Some cell builders add a seam sensor to the welding torch. It weighs 0.3 kg and hangs on one M8 screw. Give it an arm.

The arm fixes to the flat side of the torch's clamp, on two M4 threads, 9.5 mm deep and 10 mm apart along the torch. Midway between them is zero; x runs toward the nozzle, z away from the torch's axis, which lies at z = −11. The sensor's screw belongs at x = 129, z = 109, square to the clamp's side.

The torch carries a switch housing from x = 53 to 95 and a hose stub from x = 111 to 127. Both stand out as far as the plane of your part and reach up to z = −2. Their plugs and hoses need about 15 mm more above them.

In whatever attitude the robot holds it, the sensor may sag by 0.1 mm under its weight. Quick moves load it with about 15 N. Heat and spatter come from the arc. Plan for 400 a year.

A flat plate is enough, since screws and sensor share one plane. The straight line from the clamp to the sensor would do, but I let the arm climb steeply first, to x = 87, z = 101, and then turn forward. That leaves more room over the switch housing and the hose stub.

Sag decides the thickness. Lying on its side, the arm is a beam about 169 mm long and 23 mm wide under 3 N. At 8 mm thick it bends 3 × 169³ / (3 × 70,000 × 981) = 0.07 mm. At 4 mm it would be eight times that, far over the limit. The 15 N of quick moves cause about 15 × 169 / 245 = 10 MPa.

I laser-cut it from 5052-H32 sheet, which is light at the end of the robot. The inner corner has a 5 mm radius. The sensor's hole is 9 mm, so it can be aimed before its screw is tightened.

The model, in OpenSCAD:

```openscad
// Sensor arm.
//
// The brief's zero lies at x = 341, y = -11 here, and the brief's z runs along -y. The face at z = 0 lies on the clamp.

$fn = 96;

CLEAR_4 = 4.5;  // clearance diameter for an M4 screw
BRACKET_T = 8;
CAP_SIDE_HOLES = [for (x = [336, 346]) [x, -11]];
SENSOR_ARM = [[341, -11, 12], [428, -112, 11], [470, -120, 12], [434, -94, -5]];
WINDOW = [470, -120];
WINDOW_R = 4.5;
eps = 0.01;

// Direction of the straight run from circle a to circle b.
function heading(a, b) =
    let (d = b - a)
    atan2(d.y, d.x) - asin(d.z / norm([d.x, d.y]));

// Points of an edge that runs anticlockwise round circles [u, v, r] like a belt; r below 0 is a hollow.
function outline(circles) =
    let (
        n = len(circles),
        ways = [for (i = [0 : n - 1]) heading(circles[i], circles[(i + 1) % n])],
        steps = $fn / 2
    )
    [for (i = [0 : n - 1])
        let (
            c = circles[i],
            way = ways[(i + n - 1) % n],
            side = sign(c.z),
            turn = side * ((side * (ways[i] - way) + 720) % 360)
        )
        for (k = [0 : steps])
            let (angle = way - 90 + turn * k / steps)
            [c.x, c.y] + c.z * [cos(angle), sin(angle)]
    ];

module drill(points, d) {
    for (p = points)
        translate([p.x, p.y, -eps])
            cylinder(d = d, h = BRACKET_T + 2 * eps);
}

difference() {
    linear_extrude(BRACKET_T)
        polygon(outline(SENSOR_ARM));
    drill([WINDOW], 2 * WINDOW_R);
    drill(CAP_SIDE_HOLES, CLEAR_4);
}
```
